Datum for this crank: the roller's axis, at the hub's inner face, with distances counted outward.

The roller's end is a tube, 22.97 mm in diameter and 18 mm long from the datum. Halfway along, a countersunk hole in its side takes the cone point of an M5 thumbscrew, which drives it. A 17 mm heating rod must slide out through the tube, and another along a parallel axis 30 mm away.

A turning grip, up to 23 mm thick, runs on an 8 mm spindle whose 7 mm tenon is riveted into the crank; the tenon is 9 mm long. The table is 84 mm below the axis, and fingers need 18 mm under the grip.

Turning takes about 1.5 N·m at full roller pressure, and hand force should be low. A careless hand may put 150 N on the grip, 40 mm beyond the crank's outer end. Make 3,000 a year.

The longest throw that leaves finger room gives the lowest hand force: 84 − 18 − 11.5 allows 54 mm, and I take 52 mm. At 1.5 N·m the hand then pushes with 29 N.

The hub is bored 23 mm right through, so the rod slides out through it. Its 34 mm outside stays 4 mm clear of the other rod. An M5 thread crosses the hub's wall at half its length.

The arm is 17 mm wide and steps outward to an eye 20 mm across, which ends 47 mm from the datum. At 150 N it sees 60 to 70 MPa where it leaves the hub, which grey iron bears. The eye's 7 mm hole is countersunk on the hub side for the riveted tenon.

It is sand cast on its side, fed through the hub. The thin arm freezes before the eye, so the eye needs its own riser. Hub and eye are machined, and the rest is enamelled.

CAD program (CadQuery, mm):

```python
"""Crank."""

import cadquery as cq

DRAFT = 1.5
STOCK = 2
M5 = 5
HUB_D = 34
HUB_LENGTH = 18
THROW = 52
CRANK_END = 47
CRANK_WIDTH = 17
EYE_D = 20
EYE_LENGTH = 9
HUB_BORE = 23
CRANK_ARM = [(12, 9), (27, 9, 12), (40, 39, 5), (THROW, 39), (THROW, 45.5), (34, 45.5, 12), (22, 17, 4), (12, 17)]
TENON_D = 7
SINK_D = 9.5


def outline(corners):
    points = [c[:2] for c in corners]
    sketch = cq.Sketch().polygon(points + points[:1])
    for corner in corners:
        if len(corner) > 2:
            u, v, radius = corner
            sketch = sketch.vertices(cq.selectors.NearestToPointSelector((u, v, 0))).fillet(radius).reset()
    return sketch


def drafted(thick, corners, edge):
    """A slab with that outline on its parting plane, drafted both ways, with rounded edges."""
    return (
        cq.Workplane("XZ")
        .placeSketch(outline(corners))
        .extrude(thick / 2, taper=DRAFT)
        .faces("<Y")
        .edges()
        .fillet(edge)
        .mirror("XZ", union=True)
    )


def boss(d, low, high):
    """An upright cylinder that is parted along its axis, with drafted ends."""
    return (
        cq.Workplane("XZ", origin=(0, 0, (low + high) / 2))
        .rect(2 * d, high - low)
        .extrude(d, taper=DRAFT)
        .intersect(cq.Workplane("XY").cylinder(300, d / 2))
        .edges("<Y")
        .fillet(1)
        .mirror("XZ", union=True)
    )


def crank_casting():
    """The hub's axis is Z; parted in XZ."""
    hub = boss(HUB_D, -STOCK, HUB_LENGTH)
    eye = boss(EYE_D, CRANK_END - EYE_LENGTH, CRANK_END + STOCK).translate((THROW, 0, 0))
    return hub.union(eye).union(drafted(CRANK_WIDTH, CRANK_ARM, edge=2))


crank = (
    crank_casting()
    .intersect(cq.Workplane("XY").box(300, 300, CRANK_END, centered=(True, True, False)))
    .cut(cq.Workplane("XY").circle(HUB_BORE / 2).extrude(CRANK_END))
    .cut(cq.Workplane("XZ", origin=(0, 0, HUB_LENGTH / 2)).circle(M5 / 2).extrude(-HUB_D))
)

eye_face = cq.Plane(origin=(THROW, 0, CRANK_END - EYE_LENGTH), xDir=(1, 0, 0), normal=(0, 0, -1))
crank = crank.copyWorkplane(cq.Workplane(eye_face)).cskHole(TENON_D, SINK_D, 90, depth=EYE_LENGTH + 1)

result = crank
```
